The innermost stage of a lifting mast carries an upright hydraulic cylinder. One part must steady that cylinder well above its foot and anchor the two chains that lift the forks.

Zero is the cylinder's axis; x across, y rearward.

- Cylinder: 75 mm diameter. It is put in from the rear, and a separate half-clamp closes behind it with M6 screws at x = ±50.
- The stage's rails end at x = ±202. Between them runs a steel cross-tie, from y = -82 to -67, whose underside is the level of this part's top.
- Chain anchors: M16 studs at (±76, -45), each pulling up with 8.6 kN.
- A lead with an M12 plug passes upward at about (-46, -54).
- The fork carriage's side plates slide past at x = 183 to 198, from y = -60 rearward.
- 400 a year.

The part is a flat plate on edge-to-edge welds, laser-cut from 20 mm S355. Its front edge fills the 404 mm between the rails and lies under the cross-tie, so it can be welded to both.

Behind the tie the plate narrows to a tongue. Its full width ends at y = -67, 7 mm short of the carriage's side plates.

The two chains pull 17.3 kN in all, 22 mm behind the tie. Over a root 260 mm wide that is about 22 MPa. The anchors pass through 17.5 mm holes with some 30 mm from their centres to the tongue's edge.

The tongue ends on the cylinder's axis in half of a 76 mm bore. The cylinder therefore goes in from the rear, with 0.5 mm of play all round. Two M6 threads, 16 mm deep in that end face, take the half-clamp. A 20 mm hole lets the lead's plug through.

CAD program (build123d, mm):

```python
"""Inner yoke. Steadies the free-lift cylinder, and anchors the fork chains.

The cylinder's axis stands at x = 0, y = FREE_Y = 985 here; z = 0 is the plate's underside.
"""

import math
from build123d import *

SIDES = (1, -1)
CLEAR = {3: 3.4, 4: 4.5, 5: 5.5, 6: 6.6, 8: 9, 10: 11, 12: 13.5, 16: 17.5}  # ISO 273 clearance holes
SHIM_T = 2
MAST_Y, RAIL_D, RAIL_W, RAIL_WALL, RAIL_GAP = 960, 108, 36, 15, 4
RAIL_Y = MAST_Y - RAIL_D / 2
OUTER_X = 318
MIDDLE_X, INNER_X, CARRIAGE_X = (OUTER_X - k * (RAIL_W + RAIL_GAP) for k in (1, 2, 3))
TIE_T = 20
INNER_TIE_T = 15
INNER_TIE_Y = RAIL_Y + RAIL_WALL - 3  # the inner ties stand back from the track of the carriage's rollers
FREE_Y = 985
FREE_D = 75
FREE_HEAD = 35
CLAMP_X = 50
SHEAVE_W = 56
SHEAVE_TREAD = 76
CHAIN_D = 14
CHAIN_OFF = 11
HOSE_OFF = -19
PULLEY_TREAD = 102
FORK_LEAD_D = 8
CHAIN_R = (SHEAVE_TREAD + CHAIN_D) / 2
LEAD_R = (PULLEY_TREAD + FORK_LEAD_D) / 2
FREE_SHEAVE_X = FREE_HEAD + SHIM_T + SHEAVE_W / 2
FREE_CHAIN_X, FREE_HOSE_X = FREE_SHEAVE_X + CHAIN_OFF, FREE_SHEAVE_X + HOSE_OFF


def mirrored(points):
    """A right half, followed by its left half."""
    return [*points, *((-p[0], *p[1:]) for p in reversed(points) if p[0])]


def path(points, closed=False):
    """Lines through (x, y) or (x, y, corner radius)."""
    edges, ends = [], []
    for k, p in enumerate(points):
        here = Vector(p[0], p[1])
        if len(p) < 3 or not p[2]:
            ends.append((here, here))
            continue
        a, b = ((Vector(*points[i % len(points)][:2]) - here).normalized() for i in (k - 1, k + 1))
        half = math.acos(a.dot(b)) / 2
        ends.append((here + a * (p[2] / math.tan(half)), here + b * (p[2] / math.tan(half))))
        edges.append(Edge.make_three_point_arc(ends[-1][0], here + (a + b).normalized() * (p[2] / math.sin(half) - p[2]), ends[-1][1]))
    edges += [Edge.make_line(a[1], b[0]) for a, b in zip(ends, ends[1:] + ends[:closed]) if (a[1] - b[0]).length > 1e-6]
    return Wire.combine(edges)[0]


def outline(points):
    face = Face(path(points, True))
    return face if face.normal_at().Z > 0 else -face


def rod(d, start, end, points=((0, 0),), plane=Plane.XY, mode=Mode.ADD):
    with Locations(*[plane.location * Pos(x, y, (start + end) / 2) for x, y in points]):
        Cylinder(d / 2, abs(end - start), mode=mode)


def drill(d, points=((0, 0),), start=-3000, end=3000, plane=Plane.XY):
    rod(d, start, end, points, plane, Mode.SUBTRACT)


half, back = INNER_X - RAIL_W, INNER_TIE_Y
with BuildPart() as yoke:
    extrude(outline(mirrored([(half, back - INNER_TIE_T), (half, back), (130, back, 15), (100, 960, 20), (70, FREE_Y, 8)])), TIE_T)
    drill(FREE_D + 1, [(0, FREE_Y)])
    drill(CLEAR[16], [(s * FREE_CHAIN_X, FREE_Y - CHAIN_R) for s in SIDES])
    drill(20, [(-FREE_HOSE_X, FREE_Y - LEAD_R + 1)])  # the fork lead's M12 plug passes it
    drill(6, [(s * CLAMP_X, TIE_T / 2) for s in SIDES], -FREE_Y, 16 - FREE_Y, Plane.XZ)

result = yoke.part
```
